A vacuum furnace's door swings 105° on an upright 40 mm shaft, and this bracket holds the upper bearing: a unit 130 mm square, its flange 16 mm thick, with four M14 × 40 bolts on a 102 mm square. From the hinge axis, the chamber's axis lies 610 mm to the right and 242.4 mm below the bearing's seat; the chamber's flange, 1,067 mm across, reaches from its seal face 75 mm rearward to 107 mm, followed by a jacket 972 mm across, and the shut door's rim, equally wide, lies in front. Door and arm put up to 2.2 kN down and 2.4 kN sideways on the bearing, a 25.4 mm stop pin hangs below the bracket 71 mm left and 10 mm rearward of the axis, and three hose clips sit on its rear edge; the seal face is machined after welding, on 12 chambers a year.

The bracket carries the bearing out beside the chamber and must weld to it, so it is one piece of 25.4 mm S235 plate, plasma-cut. That thickness gives the bearing's bolts 40 − 16 = 24 mm of thread in the plate itself, without nuts below.

The plate steps round the chamber's flange. It passes the rim, lies against the flange's back and ends in a bevel that follows the jacket, and is welded to both. The step begins 4 mm behind the seal face, which leaves that face free for machining. Further forward the plate ends 47 mm outside the door's rim.

To the left it runs 90 mm from the axis, enough to hold the whole stop pin. The shaft passes a 44 mm hole with 2 mm to spare all round.

The narrowest neck is 107 mm wide and 109 mm from the hinge axis. With the full weight on this bearing it sees 2,200 × 109 / 11,500 mm³ = 21 MPa, and the sideways force adds less.

The part in CadQuery (millimetres):

```python
"""Upper hinge plate.

The origin is on the hinge axis, at the plate's underside; x runs to the right and y rearward.
The bearing's seat is the top face, at z = 25.4.
"""

import math
import cadquery as cq

T25 = 25.4
AXIS = 1655  # the chamber's axis above the floor
FLANGE_D = 1067
FLANGE_T = 32
JACKET_D = 972
HINGE_X = -610
HINGE_Y = -75
HINGE_SHAFT_D = 40
UPPER_PLATE_Z = 1872
HINGE_PLATE_W = 152
HINGE_PLATE_OUT = 90
HINGE_PLATE_BACK = 150
BEARING_E = 102


def leg(hypotenuse, other):
    return math.sqrt(hypotenuse**2 - other**2)


z = UPPER_PLATE_Z

half, behind, back = HINGE_PLATE_W / 2, FLANGE_T - HINGE_Y, HINGE_PLATE_BACK - HINGE_Y
notch = round(-HINGE_X - leg(FLANGE_D / 2, abs(AXIS - z - T25 / 2) - T25 / 2)) - 1  # it passes the flange's rim

jacket = cq.Workplane("XZ").center(-HINGE_X, AXIS - z).circle(JACKET_D / 2).extrude(-back)

plate = (
    cq.Workplane("XY")
    .polyline([
        (-HINGE_PLATE_OUT, -70),
        (half, -70),
        (half, behind - 28),
        (notch, behind - 28),
        (notch, behind),
        (300, behind),
        (300, back),
        (half, back),
        (-HINGE_PLATE_OUT, 70),
    ])
    .close()
    .moveTo(0, 0)
    .circle((HINGE_SHAFT_D + 4) / 2)
    .rarray(BEARING_E, BEARING_E, 2, 2)
    .circle(14 / 2)  # UCF208
    .extrude(T25)
    .cut(jacket)
)

result = plate
```
